A small drawing robot stands on three leaning pens. This plate ties them together near the feet and carries the battery holder. Datum: the robot's upright centre line and the plate's underside.

- Pens: 8.0 mm round thin-walled PP tubes at 90°, 210° and 330°, leaning 6.5° toward the centre line. Their axes are 34.7 mm from it at the datum face. They must slide by hand for levelling, yet not rattle.
- Support from below: a 10 mm soft ring on each pen.
- Holder: stuck down on two pads of 14 × 24 mm. In axes turned 57° from 0°, the pads are centred at (29, −3.5) and (−18, −3.5), with their 14 mm along the first axis.
- Load: 55 g of holder and cells, and up to 1.7 N sideways from one pen, reversing about 107 times a second.
- Room: a circle of 100 mm.
- Indoor use; 50,000 a year.

The plate is flat, lightly loaded and full of fits, so I laser-cut it from 2 mm plywood. The cutting program can then follow the real tube size without a new tool.

The cut is square but the pens lean, so each hole is a slot. A leaning 8 mm tube needs 8.28 mm of length in 2 mm of wood. I give 8.18, so the springy tube binds lightly and braces the frame. Across, the slot is 8.1 mm wide, with a low tooth on each side that leaves 7.84 mm. The tube rubs on two small points and still slides by hand.

An outside diameter of 83 mm leaves 2.8 mm of wood beyond each slot. The middle carries nothing, so a lobed opening lightens it. It stops 1 mm short of each pad, which keeps both pads wholly on wood.

The part in FreeCAD (millimetres):

```python
"""Lower plate."""

import FreeCAD as App
import Part
from FreeCAD import Vector
from math import cos, radians, sin, tan

LEAN = 6.5  # of each pen, toward the centre line
FOOT_R = 39
PEN_ANGLES = {"Red": 210, "Blue": 330, "Yellow": 90}
PLY = 2
LOWER_D, LOWER_Z = 83, 38
TOP_D, TOP_WAIST_D = 52, 43  # over the three lobes, and between them
LOBE_ANGLE, LOBE_ROOT_ANGLE = 58, 70
LOBE_CORNER_R = 1
PAD_MARGIN = 1  # the lower plate's opening stops this far short of each tape pad
TOOTH_R = 0.5
BARREL_PLAY, BARREL_BITE = 0.1, 0.08  # across its slot in the lower plate, the thin barrel slides between two low teeth
BARREL_BIND = 0.1  # the slot is this much shorter than the lean asks, so the springy barrel binds in it and braces the frame
PEN_D = 8
LEAD_IN = 0.3
CAP_FOOT_D = 9.6
HOLDER_ANGLE, HOLDER_SHIFT = 57, (5.5, -3.5)
PAD_L = 14
TRAY_L = 61

ORIGIN, Z_AXIS = Vector(0, 0, 0), Vector(0, 0, 1)


def slope(angle):
    return tan(radians(angle))


FOOT_Z = (CAP_FOOT_D / 2 - LEAD_IN) * sin(radians(LEAN))


def pen_radius(z):
    """How far a pen's axis is from the centre line at height z."""
    return FOOT_R - (z - FOOT_Z) * slope(LEAN)


def polar(r, angle):
    return Vector(r * cos(radians(angle)), r * sin(radians(angle)), 0)


def arc(r, start, end):
    """An arc about the origin, between two angles."""
    return Part.Arc(polar(r, start), polar(r, (start + end) / 2), polar(r, end)).toShape()


def pen_seat(d, bite, play=0.0, bind=0.0):
    """The square-cut slot for a leaning round of diameter d, with a tooth at each side."""
    length = d / cos(radians(LEAN)) + PLY * slope(LEAN) - bind
    r = (d + play) / 2
    x = length / 2 - r
    outline = Part.Wire([
        Part.LineSegment(Vector(-x, -r, 0), Vector(x, -r, 0)).toShape(),
        Part.Arc(Vector(x, -r, 0), Vector(x + r, 0, 0), Vector(x, r, 0)).toShape(),
        Part.LineSegment(Vector(x, r, 0), Vector(-x, r, 0)).toShape(),
        Part.Arc(Vector(-x, r, 0), Vector(-x - r, 0, 0), Vector(-x, -r, 0)).toShape(),
    ])
    seat = Part.Face(outline).extrude(Vector(0, 0, PLY))
    tooth_y = d / 2 + TOOTH_R - bite
    for y in (-tooth_y, tooth_y):
        seat = seat.cut(Part.makeCylinder(TOOTH_R, PLY, Vector(0, y, 0)))
    return seat


def lobed_outline():
    """A disc with a broad lobe toward each pen."""
    rim, root = TOP_D / 2, TOP_WAIST_D / 2
    rim_half, root_half = LOBE_ANGLE / 2, LOBE_ROOT_ANGLE / 2
    edges = []
    for angle in PEN_ANGLES.values():
        edges += [
            Part.LineSegment(polar(root, angle - root_half), polar(rim, angle - rim_half)).toShape(),
            arc(rim, angle - rim_half, angle + rim_half),
            Part.LineSegment(polar(rim, angle + rim_half), polar(root, angle + root_half)).toShape(),
            arc(root, angle + root_half, angle + 360 / len(PEN_ANGLES) - root_half),
        ]
    outline = Part.Face(Part.Wire(edges)).extrude(Vector(0, 0, PLY))
    corners = [e for e in outline.Edges if e.BoundBox.ZLength > PLY / 2]
    return outline.makeFillet(LOBE_CORNER_R, corners)


outline, barrel_seat = lobed_outline(), pen_seat(PEN_D, BARREL_BITE, BARREL_PLAY, BARREL_BIND)

# the opening leaves a land under each end of the holder
opening_l = TRAY_L - 2 * (PAD_L + PAD_MARGIN)
between_pads = Part.makeBox(
    opening_l, LOWER_D, PLY,
    Vector(HOLDER_SHIFT[0] - opening_l / 2, HOLDER_SHIFT[1] - LOWER_D / 2, 0),
).rotated(ORIGIN, Z_AXIS, HOLDER_ANGLE)
opening = outline.common(between_pads)

plate = Part.makeCylinder(LOWER_D / 2, PLY).cut(opening)
seat_at_radius = barrel_seat.translated(Vector(pen_radius(LOWER_Z + PLY / 2), 0, 0))
for angle in PEN_ANGLES.values():
    plate = plate.cut(seat_at_radius.rotated(ORIGIN, Z_AXIS, angle))

result = plate
Part.show(result)
```
